Lid over a truck's battery compartment, opened daily without tools. Datum: y rearward from the front wall's face, z down from the deck's surface, x from the middle.

- Covers the truck's full 880 mm width, flush with the deck; the rear wall's outer face is at y = 322.
- Side panels support it at z = 2. Their flanges stand in the front corners, 42 mm in from each side and up to 4.5 mm behind the wall's face. At y = 156 each panel has a notch, 36 mm wide and open at the top, where fingers reach under the lid to lift it.
- Two hinges at x = ±250, pin at y = 330, each holding 5.5 N m. Each leaf takes two M5 screws, 36 mm apart, at z = 17 on the lid's rear. Their heads lie inside, in notches of the rear wall.
- The lid must stay wherever it is let go, up to 90°.
- It carries a 0.7 kg touch screen at x = -296, y = 154: cut-out 180 × 138 mm, M4 screws at 200 × 110 mm.
- 200 a year.

The hinges set the weight. Together they hold 11 N m, and the lid's middle lies about 167 mm from their pin. In 2 mm steel the lid weighs 4.8 kg and, with the screen, asks for about 9.1 N m, so it stays where it is left. In 3 mm it would need about 13 N m and fall shut.

Such thin sheet needs edges to stay flat. Front and rear are folded down by 30 mm, which stiffens the 880 mm length. The rear flange lies against the wall's outer face and takes the hinge screws. The front one keeps 1.5 mm from its wall.

S235 is laser-cut with the screen's window and all holes, then folded twice, with no tool of its own. At the front corners the flange is cut away over 44 mm, and the top back to y = 7, to clear the side panels' flanges.

The model, in FreeCAD:

```python
"""Battery lid. Here z runs up from the ground, and the deck's surface lies at z = 820."""

import FreeCAD as App
import Part
from FreeCAD import Vector

Y = Vector(0, 1, 0)
SIDES = (1, -1)


def grid_of(across, along, x=0, y=0):
    return [(x + i * across / 2, y + j * along / 2) for i in SIDES for j in SIDES]


CLEAR = {3: 3.4, 4: 4.5, 5: 5.5, 6: 6.6, 8: 9, 10: 11}
HALF = 440
DECK_Z = 820
BOX_L = 312
KNEE_T = 10
SIDE_FLANGE = 42
LID_T = 2
LID_FLANGE = 30
LID_PLAY = 1.5
HINGE_XS = (250, -250)
KNUCKLE_R = 6
HINGE_HOLES = (36, 19)
HINGE_Z = DECK_Z - LID_FLANGE - KNUCKLE_R
LID_HOLES = [(x + s * HINGE_HOLES[0] / 2, HINGE_Z + HINGE_HOLES[1]) for x in HINGE_XS for s in SIDES]
SCREEN_AT = (-296, 154)
SCREEN_CUT = (180, 138)
SCREEN_HOLES = grid_of(200, 110, *SCREEN_AT)


def round_topped(half, front, rear, low, top, radius):
    """A block from -half to half in x, its two long top edges rounded."""
    block = Part.makeBox(2 * half, rear - front, top - low, Vector(-half, front, low))
    edges = [e for e in block.Edges if abs(e.CenterOfMass.x) < 0.01 and abs(e.CenterOfMass.z - top) < 0.01]
    return block.makeFillet(radius, edges)


rear, low = BOX_L + KNEE_T + LID_T, DECK_Z - LID_FLANGE
outer = round_topped(HALF, LID_PLAY, rear, low, DECK_Z, 2 * LID_T)
inner = round_topped(HALF + 1, LID_PLAY + LID_T, rear - LID_T, low - 1, DECK_Z - LID_T, LID_T)
lid = outer.cut(inner)

cuts = []
cut_low, cut_h = low - 1, LID_FLANGE + 2
notch = (2 * SIDE_FLANGE + 4, 14)
for s in SIDES:  # clears the side panels' flanges
    cuts.append(Part.makeBox(*notch, cut_h, Vector(s * HALF - notch[0] / 2, -notch[1] / 2, cut_low)))

corner = Vector(SCREEN_AT[0] - SCREEN_CUT[0] / 2, SCREEN_AT[1] - SCREEN_CUT[1] / 2, cut_low)
screen = Part.makeBox(*SCREEN_CUT, cut_h, corner)
upright = [e for e in screen.Edges if abs(e.CenterOfMass.z - cut_low - cut_h / 2) < 0.01]
cuts.append(screen.makeFillet(3, upright))
for x, y in SCREEN_HOLES:
    cuts.append(Part.makeCylinder(CLEAR[4] / 2, cut_h, Vector(x, y, cut_low)))

for x, z in LID_HOLES:
    cuts.append(Part.makeCylinder(CLEAR[5] / 2, 4 * LID_T, Vector(x, rear - 2 * LID_T, z), Y))

result = lid.cut(cuts).removeSplitter()
Part.show(result)
```
